A robot car's box is open underneath and needs a removable bottom. The box is blue anodised aluminium, 1.52 mm thick, and the bottom must look part of it. Positions are in mm from the axle and the centre line.

- Box outline: 96 wide, from 89 ahead to 41 behind. Lips 16 wide at both ends have M3 threads at 81 ahead and 33 behind, ±25.
- A ball caster hangs below at 82.5 ahead, on two 2.2 mm screws at ±7.5 put in from above. The front lip has a 5.5 mm hole round each screw's head. The caster may carry the whole car, 4.2 N.
- A second caster, fixed to the box, passes through at 28 behind: 15.4 across, with ears of 2.3 radius at ±7.5.
- Five sensors at 55 ahead, 13.8 apart across the car, look down through the bottom. Each body is 6.4 long and 4.9 wide. Their board has two M3 screws at ±20.7.
- Wheels start at ±54.
- Yearly need: 3,000.

The bottom can be a flat piece, because the box already has lips to screw it to. I cut it by laser from the same 1.52 mm aluminium as the box and anodise it blue, so both come from one stock and match. No bend and no tool is needed.

The front caster's load needs no stiffening. The caster sits under the front lip, so the ground pushes the plate against the lip.

The rear caster gets a window of its own shape, a 16.6 mm circle with a slot across it for the ears, 0.6 mm clear all round. Each sensor has its own 7.5 x 6 mm window, 0.55 mm clear on every side. Five separate windows leave 7.8 mm webs between them, where one long slot would cut most of the way across the plate. The outline is 131 x 97 mm, 0.5 mm proud of the box, with 3 mm corners.

CAD program (CadQuery, mm):

```python
"""Floor plate."""

import cadquery as cq

SHEET = 1.52                                # stock gauge nearest to 1.5
NOSE_X, TAIL_X, BOX_W = -89, 41, 96
BOX_L = TAIL_X - NOSE_X
BOX_X = (NOSE_X + TAIL_X) / 2
FLOOR_SCREW_IN, FLOOR_SCREW_Y = 8, 25       # the floor screws go into threads in the lips
FLOOR_PROUD, FLOOR_CORNER_R = 0.5, 3
M3_CLEAR = 3.4
FRONT_CASTER_X = -82.5
REAR_CASTER_X = 28
CUP_PLAY = 0.6
CUP_R = 7.7
EAR_Y = 7.5
EAR_R = 2.3
CASTER_HOLE_D = 2.4
LINE_X = -55                                # ahead of the axle, so that steering swings the row across the line
LINE_EYES, LINE_PITCH, LINE_WINDOW = 5, 13.8, (7.5, 6)
LINE_SCREW_Y = 1.5 * LINE_PITCH


def both_sides(*spots):
    """Each (x, y) on the left and on the right of the centre line."""
    return [(x, side * y) for x, y in spots for side in (-1, 1)]


FLOOR_SCREWS = both_sides((NOSE_X + FLOOR_SCREW_IN, FLOOR_SCREW_Y), (TAIL_X - FLOOR_SCREW_IN, FLOOR_SCREW_Y))
FRONT_CASTER_SCREWS = both_sides((FRONT_CASTER_X, EAR_Y))
LINE_SCREWS = both_sides((LINE_X, LINE_SCREW_Y))

plate = (
    cq.Workplane("XY")
    .moveTo(BOX_X, 0)
    .rect(BOX_L + 2 * FLOOR_PROUD, BOX_W + 2 * FLOOR_PROUD)
    .extrude(SHEET)
    .edges("|Z")
    .fillet(FLOOR_CORNER_R)
    .pushPoints(FLOOR_SCREWS + LINE_SCREWS)
    .circle(M3_CLEAR / 2)
    .cutBlind(SHEET)
    .pushPoints(FRONT_CASTER_SCREWS)
    .circle(CASTER_HOLE_D / 2)
    .cutBlind(SHEET)
)

# window for the rear caster
ear_w = 2 * (EAR_R + CUP_PLAY)
plate = (
    plate
    .pushPoints([(REAR_CASTER_X, 0)])
    .circle(CUP_R + CUP_PLAY)
    .cutBlind(SHEET)
    .pushPoints([(REAR_CASTER_X, 0)])
    .slot2D(2 * EAR_Y + ear_w, ear_w, 90)
    .cutBlind(SHEET)
)

# line sensor's windows
windows = (
    cq.Workplane("XY", origin=(LINE_X, 0, 0))
    .rarray(1, LINE_PITCH, 1, LINE_EYES)
    .rect(*LINE_WINDOW)
    .extrude(SHEET)
    .edges("|Z")
    .fillet(0.5)
)

result = plate.cut(windows)
```
